- Carries a crane's long travel shaft in brackets along the bridge.
- Each bracket is a 12.7 mm thick steel plate with a 40 mm bore.
- Shaft: 31.75 mm bright bar, 32 rpm, running only while the crane travels. It is threaded through the row of brackets from one end.
- Most places carry about 100 N of shaft weight. One beside the chain drive carries 3.2 kN at full torque.
- The welded brackets are never perfectly in line.
- It must stay in the bracket without screws, and go in by hand tools 5 m above the floor.
- Dusty, with no greasing. Sixty a year.

No greasing and no screws point to a plastic bush that snaps in. Acetal runs dry on steel and is springy enough for a barb. At 60 a year it is turned from bar; a mould wouldn't pay.

A 48 mm flange, 4 mm thick, stops against one side of the plate. Behind it the body is 40.1 mm, a light press in the 40 mm bore, for 13.1 mm. Then comes a 40.8 mm barb with a chamfered nose. It squeezes through and springs out behind the 12.7 mm plate.

The bore is turned to 32.2 mm, 0.45 mm over the shaft. The press in the bracket closes it by about 0.1 mm, which leaves 0.35 mm so that brackets slightly out of line don't pinch the shaft.

With the flange, the bore is 20.7 mm long. Beside the chain, 3.2 kN gives 4.9 MPa. That is high for dry running, and acceptable only because full torque lasts for the start; this is the bush to watch for wear.

The model, in build123d:

```python
"""Shaft bush."""

from collections import namedtuple
from build123d import *

ON_BASE = (Align.CENTER, Align.CENTER, Align.MIN)
Turned = namedtuple("Turned", "outside inside holes", defaults=((), ()))  # outlines as (radius, z), z rising
T_THICK = 12.7
PITCHES = {5: 0.8, 6: 1, 8: 1.25, 10: 1.5, 12: 1.75, 16: 2, 20: 2.5}  # ISO 261 coarse threads
LEAD = 1  # lead-in chamfers
LINE_D = 31.75
HANGER_BORE = 40
HANGER_BUSH = (48, 4)


def bore_outline(r, start, end, lead=LEAD):
    return [(r + lead, start), (r, start + lead), (r, end - lead), (r + lead, end)]


def flanged_bush(flange, seat, length, bore):
    """The flange lies below z = 0."""
    outside = [(flange[0] / 2 - 0.5, -flange[1]), (flange[0] / 2, 0.5 - flange[1]), (flange[0] / 2, 0), (seat / 2, 0), (seat / 2, length - LEAD), (seat / 2 - LEAD, length)]
    return Turned(outside, bore_outline(bore / 2, -flange[1], length, 0.5))


HANGER_LINER = flanged_bush(HANGER_BUSH, HANGER_BORE + 0.8, T_THICK + 4, LINE_D + 0.45)
HANGER_WAIST = (HANGER_BORE / 2 + 0.05, 0, T_THICK + 0.4)  # it leaves a barb that snaps out behind the hanger


def drill(holes):
    """Cuts holes in the part being built. A blind thread has its core drilled three pitches deeper."""
    for hole in holes:
        with Locations(Plane(Vector(hole.at) - Vector(hole.along), z_dir=hole.along)):
            Cylinder(hole.d / 2, hole.depth + (1 if hole.blind else 3), align=ON_BASE, mode=Mode.SUBTRACT)
            if hole.blind:
                Cylinder((hole.d - PITCHES[hole.d]) / 2, hole.depth + 1 + 3 * PITCHES[hole.d], align=ON_BASE, mode=Mode.SUBTRACT)


def outline_sketch(points):
    with BuildSketch(Plane.XZ) as sketch:
        with BuildLine():
            Polyline(*points, close=True)
        make_face()
    return sketch.sketch


shape = HANGER_LINER
waists = [HANGER_WAIST]

inside = shape.inside or [(0, shape.outside[0][1]), (0, shape.outside[-1][1])]
with BuildPart() as part:
    revolve(outline_sketch([*shape.outside, *inside[::-1]]), Axis.Z)
    for r, start, end in waists:
        revolve(outline_sketch([(r, start), (r + 60, start), (r + 60, end), (r, end)]), Axis.Z, mode=Mode.SUBTRACT)
    drill(shape.holes)

result = part.part
```
